In a loading robot, a ball screw on the side of a sliding beam pulls against a nut that stands still. This part holds the nut up from a fixed plate. Datum: the screw's axis.

- The plate lies 88 mm below the axis. Four M6 screws come up through it, at ±23 mm along the screw and ±12 mm across, and stand 11.5 mm out of it.
- On the plate, a sunk M8 head begins 35 mm along from the centre, at one edge.
- Nut: body 36 mm, flange 58 mm, with two flats 44 mm apart that face the switches and the cover opposite, and four holes for M6 screws, 90° apart on a 47 mm circle and at 45° to the flats. It must find its own centre before it is tightened.
- Proximity switches on the beam pass 27 mm from the axis on one side. They sense metal at up to 4 mm.
- A cover's inside is 32 mm from the axis on the other side and above.
- Peak thrust is 1,620 N along the screw.
- 120 a year are needed.

Thrust at 88 mm wants to tip the post along the screw, so the foot is longer than the stem: 62 mm against 32 mm. It stops 4 mm short of the M8 head. At the top of the foot the moment is 1,620 N × 72 mm = 117 N m, and the 50 x 32 mm stem sees 14 MPa.

The width of 50 mm comes from the switches. It puts the post's side 2 mm from them, inside their range, and leaves 7 mm to the cover opposite.

The bore is 36.6 mm, so the nut can float 0.3 mm each way until its four M6 screws are tight. The foot is 16 mm thick and tapped through for the screws from below.

6061 is strong enough by far at that stress. The T shape is milled from bar and anodised; at 120 a year nothing would repay a profile or a casting.

The model, in CadQuery:

```python
"""Nut post. The screw's axis is z, and x points up, away from the plate."""

import math
import cadquery as cq

PITCH = {3: 0.5, 4: 0.7, 5: 0.8, 6: 1, 8: 1.25, 16: 2}
LEAD_IN = 0.5
FACED = 1  # milled after welding off a plate that carries an axis
COLUMN_TOP = 1009
TOP_PLATE = (310, 200, 15 - FACED)
SADDLE_T = 15
SADDLE_Z = COLUMN_TOP + TOP_PLATE[2]
SADDLE_TOP = SADDLE_Z + SADDLE_T
NUT_D = 36
NUT_FLANGE_T = 10
NUT_PCD = 47
NUT_BRACKET_W, NUT_BRACKET_L, POST_FOOT = 50, 32, (16, 62)
NUT_FLOAT = 0.6  # the nut finds its place on the screw before it is tightened

X_SCREW_Z = 1126
reach = X_SCREW_Z - SADDLE_TOP

SCREW_D, SCREW_LENGTH = 6, 20
POST_SCREWS = (24, 46)  # spacing across and along the foot


def thread_depth(d, length, grip):
    return math.ceil(2 * (length - grip + 1.5 * PITCH[d])) / 2


foot, length = POST_FOOT
base = cq.Workplane("XY", origin=(-reach, 0, 0))
nut_face = cq.Workplane("XY", origin=(0, 0, NUT_BRACKET_L / 2))
foot_face = cq.Workplane("YZ", origin=(-reach, 0, 0))

post = base.box(
    reach + NUT_BRACKET_W / 2, NUT_BRACKET_W, NUT_BRACKET_L, centered=(False, True, True)
).union(base.box(foot, NUT_BRACKET_W, length, centered=(False, True, True)))

# The bore and the tapped holes for a 20 mm ball nut with a DIN 69051 flange.
post = (
    post.copyWorkplane(nut_face)
    .circle((NUT_D + NUT_FLOAT) / 2)
    .cutBlind(-NUT_BRACKET_L)
    .edges("%CIRCLE")
    .edges(">Z")
    .chamfer(LEAD_IN)
)

# Blind tapped holes, with the core drilled deeper
depth = thread_depth(SCREW_D, SCREW_LENGTH, NUT_FLANGE_T)
pitch = PITCH[SCREW_D]
side = NUT_PCD / math.sqrt(2)
for d, deep in ((SCREW_D, depth), (SCREW_D - pitch, depth + 2 * pitch)):
    post = (
        post.copyWorkplane(nut_face)
        .rect(side, side, forConstruction=True)
        .vertices()
        .circle(d / 2)
        .cutBlind(-deep)
    )

# Tapped holes through the foot
post = (
    post.copyWorkplane(foot_face)
    .rect(*POST_SCREWS, forConstruction=True)
    .vertices()
    .circle(SCREW_D / 2)
    .cutBlind(foot)
)

result = post
```
